Background: a loadbreak connector's copper rod has a plastic arc follower ahead of it. Something has to hold the two together in line while the bushing's sprung contact drags on them and an arc burns outside.

Taking the rod's end face as zero:
- the rod has a blind hole 6.5 mm across and 16 mm deep, and its wall can be squeezed inwards at 5 to 9 mm depth;
- the follower is 12.7 mm across, reaches 50 mm the other way, and is moulded round this part; leave it a wall of at least 3 mm, and 3 mm at its tip;
- this part must not conduct, or the arc gap would shrink;
- it must stay stiff when warm and keep the follower from working loose.

Make 50,000 a year.

It has to insulate, stay stiff and survive hot plastic moulded round it. Pultruded glass-epoxy does all three and comes as round stock, so the pin is sawn from 6.35 mm rod and keeps the stock's surface.

It is 61 mm long: 15 mm in the copper rod, which leaves 1 mm spare at the bottom of the hole, and 46 mm in the follower, which leaves 4 mm of plastic over its tip. The follower's wall comes out at 3.2 mm.

Each end has a groove 4 mm wide and 0.5 mm deep, 6 mm from the end. One fills with plastic as the follower is moulded. The other lies 5 to 9 mm inside the rod and takes its squeezed wall. With both ends alike, the pin can't be loaded the wrong way round.

The model, in CadQuery:

```python
"""Core pin. Alike at both ends: one groove keys the arc follower, the other takes the rod's stake."""

import cadquery as cq

PIN_D = 6.35
PIN_IN_ROD = 15
PIN_IN_TIP = 46
KEY_END = 6
KEY_W = 4
KEY_D = 5.35

pin = cq.Workplane("YZ", origin=(-PIN_IN_TIP, 0, 0)).circle(PIN_D / 2).extrude(PIN_IN_TIP + PIN_IN_ROD)

for x in (KEY_END - PIN_IN_TIP, PIN_IN_ROD - KEY_END - KEY_W):
    groove = cq.Workplane("YZ", origin=(x, 0, 0)).circle(PIN_D).circle(KEY_D / 2).extrude(KEY_W)
    pin = pin.cut(groove)

result = pin
```
